The knee carries a robot arm on a column and slides to set its height. Datum: column axis, top face z 0, arm toward -x; mm.

- Column 130 f7; key: M12 dog screw from +x, z -70.
- Lift screw at (-110, 40): 15 journal in a 20 bush, flange seat z -78.5; thrust bearing 28 across, top z -140.
- Crank shaft along x at y 40, z -35: 20 bush at x -570; hanger screws M6 at (-156, 96) and (-156, 120). Mitre gears, 54 across, meet above the screw.
- Bed: M8 at (-240, -52), (-240, 72), (-552, -20), (-552, 48).
- Table: M8 at (±153, ±146).
- Cylinder stud M12 at (56, -100), 3.9 kN.
- Junction box below (96, -136): 25 hole, screws ±28 along x.
- Swing sensor at (-450, 0), down to z -42, changed from below through 56.

Load: 150 kg at 450 mm, plus 175 N m. Must clamp. Six yearly.

One piece has to be sleeve, bracket and gearbox, so I cast it in iron in sand and machine the seats. Iron also slides well on a steel column.

The sleeve is 245 mm long. It bears on an 80 mm land at each end, with the bore relieved to 136 mm between them. The 0.84 kN m load puts about 5 kN on each land, or 0.5 MPa. An 8 mm slit opens only the lower 140 mm, where two M12 screws squeeze it; the upper land stays a closed ring.

The arm is a trough, open at the top so that its core is well held and the gears go in from above. Its depth falls from about 205 mm at the column to 57 mm at the nose, as the bending does. The side walls are 11 mm at the rim and thin with the draft to about 7 mm. Bosses for the lift screw and the bed's rear screws join the walls. A 13 mm flange round the sleeve carries the table.

The trough's floor is lowest at the sleeve, so a 9 mm drain goes through it in that corner, at (-84, -55), and leaves less than 1 mm of leaked oil. At (-160, -20), clear of the lift screw's boss, it would be too far up the slope: oil would stand 20 mm deep against the sleeve.

CAD program (FreeCAD, mm):

```python
"""Knee. The origin is on the column's axis at floor level, so the top face lies at z 895."""

import math
import FreeCAD as App
import Part
from FreeCAD import Vector

X, Y, Z = Vector(1, 0, 0), Vector(0, 1, 0), Vector(0, 0, 1)
BACK, DOWN = Vector(-1, 0, 0), Vector(0, 0, -1)
PITCH = {3: 0.5, 4: 0.7, 5: 0.8, 6: 1, 8: 1.25, 10: 1.5, 12: 1.75}  # ISO metric coarse
CLEAR = {3: 3.4, 4: 4.5, 5: 5.5, 6: 6.6, 8: 9, 10: 11, 12: 13.5}
G14 = (13.16, 1.337)
LEAD_IN = 0.5
DRAFT = 1.2
COLUMN_D = 130
CLAMP_W = 30
KNEE_TOP, KNEE_BOTTOM, KNEE_FLANGE, KNEE_WALL = 895, 650, 13, 8
KNEE_NOSE, KNEE_NOSE_Z, KNEE_ROOT_Z, KNEE_W, KNEE_NOSE_W = -572, 838, 690, 168, 144
SLEEVE_LAND = 80
KNEE_DRAINS = [(-490, -20), (-84, -55)]  # the second is in the floor's lowest corner, at the sleeve
GEAR_PLUG = (-146, -KNEE_W / 2, 834)  # the mitre gears are greased through it
POT_HATCH = 56  # the swing potentiometer is set and changed through this hole in the knee's floor
KNEE_CLAMP_R, KNEE_CLAMP_Z, KNEE_SLIT, KNEE_SLIT_Z = 100, (670, 708), 8, 790  # clamp on the column's +y side
SKIRT_L = 330
SKIRT_W = 316
TABLE_SCREWS = [(x * (SKIRT_L / 2 - 12), y * (SKIRT_W / 2 - 12)) for x in (-1, 1) for y in (-1, 1)]
KEY_Z = 825
LIFT_X = -110
LIFT_Y = 40
THRUST_Z = 746
LIFT_BOSS_Z = 816.5
THRUST = (15, 28, 9)  # bearing 51102
CRANK_Z = 860
BUSH_D = 20
BUSH_L = 18
BUSH_FLANGE = 3
MITRE_BACK = 40
HANGER_X = LIFT_X - MITRE_BACK - BUSH_FLANGE
HANGER_SCREWS = (96, 120)
BED_LEGS = [(-240, -52), (-240, 72), (-552, -20), (-552, 48)]
SWING_X = -450
SWING_ANCHOR = (56, -100)
JUNCTION_BOX, JUNCTION_AT, JUNCTION_SCREWS, JUNCTION_HOLE = (90, 100, 50), (96, -111), (-28, 28), 25


def hole(places, into, d, depth, lead=0.0):
    """Flat-bottomed holes from points of a face; lead chamfers their mouths."""
    tools = []
    for p in places:
        tools.append(Part.makeCylinder(d / 2, depth, Vector(*p), into))
        if lead:
            tools.append(Part.makeCone(d / 2 + lead, d / 2, lead, Vector(*p), into))
    return tools


def tap_drill(d, pitch):
    return round(d - pitch, 1)


def tapped(places, into, thread, depth, blind=True):
    """Tapped holes; a blind one is drilled two pitches deeper."""
    d, pitch = thread if isinstance(thread, tuple) else (thread, PITCH[thread])
    tools = hole(places, into, d, depth)
    if blind:
        tools += hole(places, into, tap_drill(d, pitch), depth + 2 * pitch)
    return tools


def block(x, y, z):
    """A box between two values of each coordinate."""
    return Part.makeBox(abs(x[1] - x[0]), abs(y[1] - y[0]), abs(z[1] - z[0]), Vector(min(x), min(y), min(z)))


def outline(z, corners, inset=0.0):
    """A closed wire at height z round convex corners (x, y) or (x, y, radius), drawn in by inset."""
    points = [Vector(c[0], c[1], z) for c in corners]
    bends = []
    for before, p, after, c in zip(points[-1:] + points[:-1], points, points[1:] + points[:1], corners):
        back, on = (before - p).normalize(), (after - p).normalize()
        inward = (back + on).normalize()
        half = back.getAngle(on) / 2
        r = c[2] - inset if len(c) == 3 else 0
        p = p + inward * (inset / math.sin(half))
        setback = r / math.tan(half)
        bends.append((r, p + back * setback, p + inward * (r / math.sin(half) - r), p + on * setback))
    edges = []
    for (r, start, middle, end), following in zip(bends, bends[1:] + bends[:1]):
        if r:
            edges.append(Part.Arc(start, middle, end).toShape())
        edges.append(Part.LineSegment(end, following[1]).toShape())
    return Part.Wire(edges)


def prism(z, corners, height):
    return Part.Face(outline(z, corners)).extrude(Vector(0, 0, height))


def drafted(z, corners, height, draft):
    """A casting's block from z down, which narrows by the draft angle."""
    inset = height * math.tan(math.radians(draft))
    return Part.makeLoft([outline(z, corners), outline(z - height, corners, inset)], True, True)


def rounded(centre, size, r):
    u, v, a, b = *centre, size[0] / 2, size[1] / 2
    return [(u - a, v - b, r), (u + a, v - b, r), (u + a, v + b, r), (u - a, v + b, r)]


def knee_floor(x):
    """The height of the knee's underside."""
    return KNEE_ROOT_Z + (KNEE_NOSE_Z - KNEE_ROOT_Z) * x / KNEE_NOSE


def knee_plan(inset, nose):
    w, n = KNEE_W / 2 - inset, KNEE_NOSE_W / 2 - inset
    return [(0, -w), (0, w), (-260, w), (nose, n, 14), (nose, -n, 14), (-260, -w)]


def under_knee(lift):
    corners = [(60, knee_floor(60) + lift), (-620, knee_floor(-620) + lift), (-620, 600), (60, 600)]
    wire = Part.makePolygon([Vector(x, 200, z) for x, z in corners + corners[:1]])
    return Part.Face(wire).extrude(Vector(0, -400, 0))


def knee_outside():
    height = KNEE_TOP - KNEE_BOTTOM
    arm = drafted(KNEE_TOP, knee_plan(0, KNEE_NOSE), height, DRAFT).cut(under_knee(0))
    floor = min(arm.Faces, key=lambda face: face.CenterOfMass.z)
    arm = arm.makeFillet(8, floor.Edges)
    r = KNEE_W / 2 + 2
    sleeve = Part.makeCone(r - height * math.tan(math.radians(DRAFT)), r, height, Vector(0, 0, KNEE_BOTTOM))
    sleeve = sleeve.rotated(Vector(0, 0, 0), Z, 90)  # the seam lies inside the clamp
    clamp = drafted(KNEE_TOP, rounded((0, KNEE_CLAMP_R - 10), (2 * CLAMP_W + 4, 62), 6), height, 1)
    flange = drafted(KNEE_TOP, rounded((0, 0), (SKIRT_L, SKIRT_W), 12), KNEE_FLANGE, 2)
    knee = arm.fuse([sleeve, clamp, flange]).removeSplitter()
    under = min(knee.Faces, key=lambda face: abs(face.CenterOfMass.z - KNEE_TOP + KNEE_FLANGE))
    return knee.makeFillet(3, [e for e in under.Edges if abs(e.CenterOfMass.y) < KNEE_CLAMP_R + 30 and abs(e.CenterOfMass.x) < SKIRT_L / 2 - 5])


def knee_hollow():
    """The room inside the knee's arm, with the bosses for the lift screw and the bed left standing."""
    height = KNEE_TOP - KNEE_BOTTOM
    hollow = prism(KNEE_BOTTOM, knee_plan(KNEE_WALL + 3, KNEE_NOSE + 36), height)
    hollow = hollow.cut(under_knee(KNEE_WALL))
    hollow = hollow.cut(block((-76, 1), (-100, 100), (KNEE_BOTTOM, KNEE_TOP)))
    hollow = hollow.cut(Part.makeCylinder(KNEE_W / 2, height, Vector(0, 0, KNEE_BOTTOM)))
    hollow = hollow.cut(prism(KNEE_BOTTOM, [(LIFT_X - 22, LIFT_Y - 22, 21), (-60, LIFT_Y - 22), (-60, 90), (LIFT_X - 22, 90)], LIFT_BOSS_Z + 3 - KNEE_BOTTOM))
    for x, y in BED_LEGS[:2]:
        left, right = Vector(x - 12, y, KNEE_BOTTOM), Vector(x + 12, y, KNEE_BOTTOM)
        tip = Vector(x, y - math.copysign(12, y), KNEE_BOTTOM)
        wall = math.copysign(100, y)
        sides = Part.makePolygon([right, Vector(x + 12, wall, KNEE_BOTTOM), Vector(x - 12, wall, KNEE_BOTTOM), left])
        wire = Part.Wire([Part.Arc(left, tip, right).toShape()] + sides.Edges)
        hollow = hollow.cut(Part.Face(wire).extrude(Vector(0, 0, height)))
    return hollow


def lift(z):
    return [(LIFT_X, LIFT_Y, z)]


def top(places):
    return [(x, y, KNEE_TOP) for x, y in places]


cuts = [knee_hollow()]
cuts += hole([(0, 0, KNEE_TOP)], DOWN, COLUMN_D, KNEE_TOP - KNEE_BOTTOM, 1)
cuts += hole([(0, 0, KNEE_BOTTOM + SLEEVE_LAND)], Z, COLUMN_D + 6, KNEE_TOP - KNEE_BOTTOM - 2 * SLEEVE_LAND)
cuts += hole(lift(LIFT_BOSS_Z + 4), DOWN, 30, 4)
cuts += hole(lift(LIFT_BOSS_Z), DOWN, BUSH_D, LIFT_BOSS_Z - THRUST_Z, LEAD_IN)
cuts += hole(lift(KNEE_BOTTOM), Z, THRUST[1] + 0.5, THRUST_Z + THRUST[2] - KNEE_BOTTOM)
cuts.append(block((KNEE_NOSE - 1, KNEE_NOSE + 2), (-KNEE_W, KNEE_W), (KNEE_BOTTOM, KNEE_TOP)))
cuts += hole([(KNEE_NOSE + 2, LIFT_Y, CRANK_Z)], X, BUSH_D, 40, LEAD_IN)
cuts += tapped(top(BED_LEGS), DOWN, 8, 15)
cuts += tapped(top([SWING_ANCHOR]), DOWN, 12, KNEE_FLANGE, blind=False)
cuts += tapped(top((HANGER_X - BUSH_L / 2 + 6, y) for y in HANGER_SCREWS), DOWN, 6, KNEE_FLANGE, blind=False)
cuts += hole(top(TABLE_SCREWS), DOWN, CLEAR[8], KNEE_FLANGE)
cuts += hole(top(KNEE_DRAINS), DOWN, 9, KNEE_TOP - KNEE_BOTTOM)
cuts += hole(top([(SWING_X, 0)]), DOWN, POT_HATCH, KNEE_TOP - KNEE_BOTTOM)
jx, jy = JUNCTION_AT[0], JUNCTION_AT[1] - JUNCTION_BOX[2] / 2
cuts += hole(top([(jx, jy)]), DOWN, JUNCTION_HOLE, KNEE_FLANGE)
cuts += hole(top((jx + x, jy) for x in JUNCTION_SCREWS), DOWN, 4, KNEE_FLANGE)
cuts += tapped([(KNEE_W / 2 + 2, 0, KEY_Z)], BACK, 12, 24, blind=False)
cuts += tapped([GEAR_PLUG], Y, G14, 2 * KNEE_WALL, blind=False)
cuts.append(block((-KNEE_SLIT / 2, KNEE_SLIT / 2), (50, KNEE_CLAMP_R + 24), (KNEE_BOTTOM, KNEE_SLIT_Z)))
seat, near = CLAMP_W - 4, KNEE_CLAMP_R - 18
cuts.append(prism(KNEE_BOTTOM, [(seat, near, 8.5), (seat + 20, near), (seat + 20, near + 50), (seat, near + 50)], KNEE_CLAMP_Z[1] + 12 - KNEE_BOTTOM))
cuts += hole([(0, KNEE_CLAMP_R, z) for z in KNEE_CLAMP_Z], X, CLEAR[12], CLAMP_W)
cuts += tapped([(0, KNEE_CLAMP_R, z) for z in KNEE_CLAMP_Z], BACK, 12, CLAMP_W + 4, blind=False)

knee = knee_outside()
for tool in cuts:
    knee = knee.cut(tool)

result = knee.removeSplitter()
Part.show(result)
```
